A drone's propeller motor needs its shaft, 1,200 a year. Heights are from the motor's mounting pad, z = 0.

Two ball bearings with 10 mm bores sit at z = 3 to 9 and z = 23 to 29. A spring above the upper one preloads both, so the inner rings must be able to creep along the shaft. The bell that carries the magnets is fixed to the shaft between z = 30 and 39.

The propeller hub bolts to the bell's top face at z = 39. It must be centred there by the shaft, in a 13.05 mm bore 11 mm deep. The propeller's torque goes straight into the bell.

Thrust of 85 N pulls upward at up to 6,000 rpm. It has to reach the lower bearing, whose underside can be got at from below. Spray and rain reach the motor.

The thrust path sets the shape. The propeller lifts the bell, and the bell pushes up against a head on the shaft, 13 mm across and 2 mm thick. The press fit in the bell therefore never carries thrust alone. At the lower end an M4 thread, 12 mm deep, takes a screw and washer that bear on the lower bearing. The thrust adds 85 N / 8.8 mm² = 10 MPa to the screw.

The same head fits the hub's 13.05 mm bore and centres the propeller.

The journal is 9.99 mm over its full length. That lets the inner rings slide under the preload, and the bell's bore can be made smaller for its press fit. A 1 mm lead-in at the end starts the bearings.

I turn it from 303 stainless, which cuts freely and resists the wet, and grind the journal to size.

CAD program (CadQuery, mm):

```python
"""Motor shaft."""

import cadquery as cq

LEAD_IN = 0.5
BASE_TUBE = (26.95, 29)
BEARING_BORE = 10
BEARING_W = 6
BEARING_Z = (3, BASE_TUBE[1] - BEARING_W)
BELL_TOP = 39
SHAFT_D, SHAFT_LEAD, SHAFT_HEAD, SHAFT_TAP = BEARING_BORE - 0.01, 1, (13, 2), 12  # it slides in the inner rings, so that the wave spring can preload them


def turned(points):
    """The solid of revolution about Z of (diameter, z) corners."""
    return (
        cq.Workplane("XZ")
        .polyline([(d / 2, z) for d, z in points])
        .close()
        .revolve(360, (0, 0), (0, 1))
    )


def shaft_corners():
    head, top, end, d = SHAFT_HEAD[0], BELL_TOP + SHAFT_HEAD[1], BEARING_Z[0], SHAFT_D
    return [(0, end), (d - 2 * SHAFT_LEAD, end), (d, end + SHAFT_LEAD), (d, BELL_TOP), (head, BELL_TOP), (head, top - LEAD_IN), (head - 2 * LEAD_IN, top), (0, top)]


tap_drill = cq.Workplane("XY", origin=(0, 0, BEARING_Z[0])).circle(4 / 2).extrude(SHAFT_TAP)
shaft = turned(shaft_corners()).cut(tap_drill)

result = shaft
```
